This part holds the outer ring of a ball bearing, 65 × 100 × 18 mm, in the side cheek of a robot joint. The joint's axis is set by a reducer in the opposite cheek, so the bearing's centre can lie up to 0.25 mm off the cheek's own recess, and the part must follow it. Measured outward from the cheek's milled face, the ring lies from −9 to +9 mm. The recess is 106.6 mm wide and 9.2 deep, and its floor backs the outer ring round an 89.5 mm opening. Round it are eight M5 threads on a 117 mm circle, in 12 mm of metal. The shaft inside turns and carries screw heads out to 63 mm diameter. Everyday load is a few hundred newtons; an end-stop crash brings 23 kN. Each arm has two, so 800 are needed a year.

A seat bored straight into the cheek would force the bearing out of line with the reducer. I use a separate flanged ring that floats. Its spigot is 106 mm in the 106.6 recess, which allows a shift of 0.3 mm each way. The usual 5.5 mm holes for M5, and 9 mm counterbores for their 8.5 mm heads, would stop it at 0.25 mm. That is the whole offset, with nothing left for errors in the holes' places, so the holes are 5.8 mm and the counterbores 10 mm. The screws then allow 0.4 mm, 0.15 more than the offset. The bearing centres it, and then the screws are tightened.

The 100 mm seat is 18 mm deep and takes the whole ring. A 2.5 mm lip, open to 89.5 mm, covers the ring's outer face and clears the turning screw heads. Ring and lip leave 0.2 mm of end play against the recess floor.

The flange is 130 mm across and 11.5 thick. Counterbores 10 mm wide and 5.5 deep sink the M5 heads, and leave 1.5 mm of rim outside them.

Friction holds about 8 × 6 kN × 0.15 = 7 kN, plenty for daily work. In a crash the ring slides until the spigot meets the recess, and must be re-centred afterwards; with 5.5 mm holes, the screws would meet their holes first and take the blow sideways. It is C45, with seat and joint face turned in one chucking so that they are square.

The part in OpenSCAD (millimetres):

```openscad
// Arm bearing housing. z runs outward, and the cheek's milled face lies at z = 15.

$fn = 192;
eps = 0.2;

LEAD_IN = 0.5;

function unit(v) = v / norm(v);

// An anticlockwise half section with its outside corners chamfered.
function eased(points, size = LEAD_IN) = [
    for (i = [0 : len(points) - 1])
        let (
            n = len(points),
            here = points[i],
            a = unit(points[(i + n - 1) % n] - here),
            b = unit(points[(i + 1) % n] - here),
            convex = cross(b, a) > 0.9
        )
        each convex ? [here + a * size, here + b * size] : [here]
];

// deep groove ball bearing 6013-2RS C3, 65 x 100 x 18
SUPPORT_BORE = 65;
SUPPORT_D = 100;
SUPPORT_WIDTH = 18;
SUPPORT_LEVEL = 24;  // the bearing's outer face
SUPPORT_SHOULDER = SUPPORT_D - 0.3 * (SUPPORT_D - SUPPORT_BORE);

JOINT_GAP = 3;
CHEEK_WALL = 12;
CHEEK_FACE = JOINT_GAP + CHEEK_WALL;
HOUSING_D = 130;
HOUSING_SPIGOT = 106;
HOUSING_LIP = 2.5;
HOUSING_SCREW_CIRCLE = 117;
HOUSING_SCREW_COUNT = 8;
HOUSING_SCREW_START = 22.5;
HOUSING_SCREW_GRIP = 6;  // what lies between head and thread
HOUSING_HOLE = 5.8;  // diameters; so wide that the spigot ends the housing's shift, not the screws
HOUSING_SINK = 10;
HOUSING_LOW = SUPPORT_LEVEL - SUPPORT_WIDTH;
HOUSING_TOP = SUPPORT_LEVEL + HOUSING_LIP;

// Half the section: [radius, z]
HOUSING = eased([
    [SUPPORT_D / 2, HOUSING_LOW],
    [HOUSING_SPIGOT / 2, HOUSING_LOW],
    [HOUSING_SPIGOT / 2, CHEEK_FACE],
    [HOUSING_D / 2, CHEEK_FACE],
    [HOUSING_D / 2, HOUSING_TOP],
    [SUPPORT_SHOULDER / 2, HOUSING_TOP],
    [SUPPORT_SHOULDER / 2, SUPPORT_LEVEL],
    [SUPPORT_D / 2, SUPPORT_LEVEL]
]);

// Screw holes, with a counterbore over the seat of each head.
module housing_holes() {
    seat = CHEEK_FACE + HOUSING_SCREW_GRIP;
    for (k = [0 : HOUSING_SCREW_COUNT - 1])
        rotate([0, 0, HOUSING_SCREW_START + 360 * k / HOUSING_SCREW_COUNT])
            translate([HOUSING_SCREW_CIRCLE / 2, 0, 0]) {
                translate([0, 0, CHEEK_FACE - eps])
                    cylinder(d = HOUSING_HOLE, h = HOUSING_SCREW_GRIP + 2 * eps);
                translate([0, 0, seat])
                    cylinder(d = HOUSING_SINK, h = HOUSING_TOP - seat + eps);
            }
}

difference() {
    rotate_extrude() polygon(HOUSING);
    housing_holes();
}
```
